This is the magnetic back of a motor rotor, and it joins the magnets to the shaft. Count z from the joint's mounting face, negative to the rear.

Forty-two magnets, 3.9 mm wide, sit round it from −55.5 to −35.5, with their inner faces on a 62.2 mm diameter. A plastic spacer ring, 1.5 mm thick, lies behind them and needs a stop at −57. The magnets' air gap to the stator is 0.4 mm; a 0.1 mm band round them leaves 0.3 mm of it free.

The shaft offers a 24 mm knurled seat and a 32 mm collar at −61.5; its edge is staked over your part.

A fixed gear housing, 57 mm across, reaches in from the front as far as −53.5, its 30 mm hub to −54.8, and must stay clear. From −34.8 forward it is 65.4 mm across. At the rear, fixed resin surrounds the rotor with a 63.8 mm bore, and the motor housing's floor is at −62.5.

Torque peaks at 6 Nm, speed is 2,700 rpm, and light parts speed up faster. 5,000 a year.

Between the 57 mm housing and the magnets at 62.2 mm there is room for only a thin wall, and it must carry flux. A cup deep drawn from 2 mm DC01 does both. Its wall is 1.7 mm under the magnets; at 0.9 T below a magnet it sees 0.9 × 3.9/2/1.7 = 1.0 T, far from saturation. Inside, 0.9 mm remains to the housing.

A drawn cup isn't round enough for a free gap of 0.3 mm. So the 24 mm hole is bored first, and the magnets' seat is then ground true to it, with the floor's rear face held against a 32 mm collar as on the shaft. Between its chamfers the hole is only 1.3 mm long, too short to keep the cup square by itself. The grinding takes the outside from 62.8 to 62.2 mm and stops at −57, which leaves the step that the spacer ring needs.

The hole's front edge has a 0.5 mm chamfer for the staked metal. Eight 9 mm holes lighten the floor, and zinc plating keeps off rust.

CAD program (CadQuery, mm):

```python
"""Rotor yoke. The magnets' seat is ground true to the bore, up to a shoulder for the plastic spacer ring (COMB)."""

import cadquery as cq

STATOR_BORE = 67
STACK_Z = -55.5
LAMINATIONS = 57
LAMINATION_T = 0.35
STACK = LAMINATIONS * LAMINATION_T
MAGNET_T = 2
AIR_GAP = 0.4
ROTOR_D = STATOR_BORE - 2 * AIR_GAP - 2 * MAGNET_T
YOKE_D, YOKE_T, YOKE_BEND, YOKE_SEAT_D, YOKE_STAKE = 62.8, 2, 2, 24, 0.5
COMB_T = 1.5
WEB_REAR_Z = -61.5
WEB_FRONT_Z, YOKE_RIM_Z, COMB_Z = WEB_REAR_Z + YOKE_T, STACK_Z + STACK, STACK_Z - COMB_T
WEB_HOLES, WEB_HOLE_D, WEB_HOLE_R = 8, 9, 20.5


def cup(d, floor_z, rim_z, bend):
    return (
        cq.Workplane("XY", origin=(0, 0, floor_z))
        .circle(d / 2)
        .extrude(rim_z - floor_z)
        .faces("<Z")
        .edges()
        .fillet(bend)
    )


def bore(d, rear_mouth, front_mouth):
    """The web's bore, with a chamfered mouth on each side."""
    return (
        cq.Workplane("XZ")
        .polyline(
            [
                (0, WEB_REAR_Z),
                (d / 2 + rear_mouth, WEB_REAR_Z),
                (d / 2, WEB_REAR_Z + rear_mouth),
                (d / 2, WEB_FRONT_Z - front_mouth),
                (d / 2 + front_mouth, WEB_FRONT_Z),
                (0, WEB_FRONT_Z),
            ]
        )
        .close()
        .revolve(360, (0, 0, 0), (0, 1, 0))
    )


magnet_seat = (
    cq.Workplane("XY", origin=(0, 0, COMB_Z))
    .circle((YOKE_D + 1) / 2)
    .circle(ROTOR_D / 2)
    .extrude(YOKE_RIM_Z - COMB_Z)
)
web_holes = (
    cq.Workplane("XY", origin=(0, 0, WEB_REAR_Z))
    .polarArray(WEB_HOLE_R, 0, 360, WEB_HOLES)
    .circle(WEB_HOLE_D / 2)
    .extrude(YOKE_T)
)

yoke = (
    cup(YOKE_D, WEB_REAR_Z, YOKE_RIM_Z, YOKE_BEND + YOKE_T)
    .cut(cup(YOKE_D - 2 * YOKE_T, WEB_FRONT_Z, YOKE_RIM_Z, YOKE_BEND))
    .cut(magnet_seat)
    .cut(bore(YOKE_SEAT_D, 0.2, YOKE_STAKE))
    .cut(web_holes)
)

result = yoke
```
